Inside a welded robot body, an upright plate along each side carries two wheel drives. Datum: the body's underside at mid-length, y along, z up, mm.

- It stands on the floor, whose top is at z 3, between end walls with inner faces at y ±222. The walls are 3 thick, and each has a slot for this plate's tab, 3.4 wide and 16.4 high, centred at z 28.
- Drive axes at y ±188, z 28. On one face sits a 42 mm round motor mount with a 24.97 register that passes through; on the other, a 42 mm bearing housing. Four M4 screws on a 35 circle, at 45° to the vertical, clamp both.
- The housing's bearing puts 330 N on the plate, 575 N over bumps, 12 outside its middle plane. The motor's reaction is up to 6.8 N m.
- Both mounts must stand square to an axle line that is machined after welding.
- Latch nuts, 6.3 across, sit on the rear wall 2 mm beside this plate, the lower at z 56.
- 80 a year, for left and right sides.

Squareness is the real demand here, and welding spoils it. So the plate is a plain laser-cut blank of 3 mm 5052, and its accurate faces come afterwards. Seats cut at their finished 25 mm would leave the reamer nothing to cut, so the blank has 24 mm holes there, for 0.5 mm a side. Once it is welded in, the two 25 mm seats are reamed in line with the axles and a 42.5 mm circle is faced 0.3 mm deep on both sides. That trues a plate that stands slightly askew and leaves 2.4 mm under the mounts. A 0.4 mm chamfer leads the register in.

Over a bump the register presses on the seat with 575 / (25 × 2.0) = 12 MPa, which is little even for aluminium softened by the weld.

The plate runs the full 444 mm between the end walls and reaches up to z 67, well above the mounts. Both ends have the same 16 mm tab, so one part serves left and right. The top corners are cut off by 25 mm. The weld at the rear wall then ends at z 42, about 11 mm below the lower latch nut.

The part in CadQuery (millimetres):

```python
"""Inner plate. Carries two motors on its +z face, which looks to the middle of the tub, and the inboard housings on the other.
Drawn flat: x runs along the body from its mid-length, y up from its underside, and z = 0 is the middle of the plate's thickness."""

import math

import cadquery as cq

WHEEL_R = 127
WHEELBASE = 376
CLEARANCE = 99
PLATE = 3
TUB_L = 450  # over both end walls, centred on the wheels
AXLE_H = WHEEL_R - CLEARANCE
END_Y = TUB_L / 2
INNER_TAB = 16  # at both ends, so that one inner plate serves either side
INNER_H, INNER_CORNER = 67, 25  # its top corners are cut off, so that its welds end well under the latches' nuts
SPOT_FACE_D, SPOT_FACE = 42.5, 0.3  # under each motor plate and inboard housing, cut after welding and square to the seats
SEAT_CHAMFER = 0.4
PILOT_D = 25
SEAT_CUT_D = 24  # the seats' holes in the blank, reamed to PILOT_D after welding
MOTOR_PCD = 35
M4_HOLE = 4.5
SIDES = (-1, 1)
AXLES = [(sy * WHEELBASE / 2, AXLE_H) for sy in SIDES]
MOTOR_HOLES = [
    (MOTOR_PCD / 2 * math.cos(math.radians(a)), MOTOR_PCD / 2 * math.sin(math.radians(a))) for a in (45, 135, 225, 315)
]


def flat_inner_plate():
    """The inner plate's blank, before its seats are reamed and faced."""
    inside = END_Y - PLATE
    end = [(inside, PLATE), (inside, INNER_H - INNER_CORNER), (inside - INNER_CORNER, INNER_H)]
    return (
        cq.Workplane("XY")
        .polyline(end + [(-x, y) for x, y in reversed(end)])
        .close()
        .extrude(PLATE / 2, both=True)
        .edges("|Z and >Y")
        .fillet(PLATE)
        .pushPoints([(sy * inside, AXLE_H) for sy in SIDES])
        .rect(2 * PLATE, INNER_TAB)
        .extrude(PLATE / 2, both=True)
        # the motor plates' seats, and the motors' screws
        .pushPoints(AXLES)
        .circle(SEAT_CUT_D / 2)
        .cutThruAll()
        .pushPoints([(x + dx, y + dy) for x, y in AXLES for dx, dy in MOTOR_HOLES])
        .circle(M4_HOLE / 2)
        .cutThruAll()
    )


plate = flat_inner_plate()
for z in (PLATE / 2 - SPOT_FACE, -PLATE / 2):
    plate = plate.cut(
        cq.Workplane("XY", origin=(0, 0, z)).pushPoints(AXLES).circle(SPOT_FACE_D / 2).extrude(SPOT_FACE)
    )

result = (
    plate
    # the seats, reamed in line with the axles
    .cut(cq.Workplane("XY").pushPoints(AXLES).circle(PILOT_D / 2).extrude(PLATE / 2, both=True))
    .edges("%CIRCLE")
    .filter(lambda e: abs(e.radius() - PILOT_D / 2) < 0.005 and e.Center().z > 0)
    .chamfer(SEAT_CHAMFER)
)
```
